All lines of a robot arm enter through this panel on the back of its base. It covers a window 108 mm wide and 64 mm high, on a flat face with six M4 threads at x = −58, 0 and 58, y = ±37.5 from the window's centre. It carries two M25 sockets with 30 mm flanges and 29 mm hexagon nuts, one M16 socket with a 19 mm nut, and four M10 air unions with 12 mm nuts. A battery board hangs behind it on two M3 screws 38 mm apart. Plugs are pushed and pulled by hand. A rubber gasket and sealing washers keep out splash, and also insulate the panel, which must still be earthed. 150 are made a year.

The panel is a flat sheet full of holes, so a laser cuts it complete from 3 mm 5052 with no tooling. It is then anodised.

At 134 × 86 mm it overlaps the window by 13 mm at the sides and 11 mm above and below, room for gasket and screws. The two M25 sockets stand 35 mm apart, which leaves 5 mm between their flanges. The M16 socket stands beside them, and the air unions sit in a row above at 15 mm pitch. All nuts fall inside the window.

The battery board's two holes lie at the upper right, clear of the unions.

Because gasket and washers insulate the sheet, it has a 5 mm hole for a clinched earth stud between the two rows. The land round it is masked during anodising so that the contact stays bare.

The model, in CadQuery:

```python
"""Connector panel."""

import cadquery as cq

CLEAR = {3: 3.4, 4: 4.5, 5: 5.5, 6: 6.6, 10: 11}  # ISO 273 medium


def grid(xs, ys):
    return [(x, y) for x in xs for y in ys]


PANEL = (134, 86, 3)
PANEL_SCREWS = grid((-58, 0, 58), (-37.5, 37.5))
PANEL_PORTS = {"Power socket": [(-35, -13)], "Signal socket": [(0, -13)], "User socket": [(35, -15)], "Air union": grid((-45, -30, -15, 0), (20,))}
STUD_AT = {"Connector panel": (-20, 7), "Forearm lid": (-18, -8), "Outlet plate": (-8, -19)}
STUD = 5
BATTERY_AT = (29, 12)
BATTERY_SCREWS = [(-19, 12.5), (19, 12.5)]
PORT = {"Power socket": (25, 1.5, 30, 22, 16, 29, 26), "Signal socket": (25, 1.5, 30, 22, 16, 29, 55), "User socket": (16, 1.5, 20, 4, 15, 19, 12),
        "Air union": (10, 1, 13, 10, 14, 12, 0), "Power coupler": (10, 1, 12, 16, 20, 12, 4), "Signal coupler": (8, 1, 10, 16, 20, 10, 12)}


def port_holes(body, ports):
    for name, spots in ports.items():
        body = body.faces(">Z").workplane().pushPoints(spots).hole(PORT[name][0] + 0.3)
    return body


panel = cq.Workplane("XY").box(*PANEL, centered=(True, True, False)).edges("|Z").fillet(6)
panel = port_holes(panel, PANEL_PORTS)
panel = (
    panel.faces(">Z").workplane()
    .pushPoints(PANEL_SCREWS).hole(CLEAR[4])
    .faces(">Z").workplane()
    .pushPoints([STUD_AT["Connector panel"]]).hole(STUD)
    .faces(">Z").workplane()
    .pushPoints([(BATTERY_AT[0] + x, BATTERY_AT[1] + y) for x, y in BATTERY_SCREWS]).hole(CLEAR[3])
)

result = panel
```
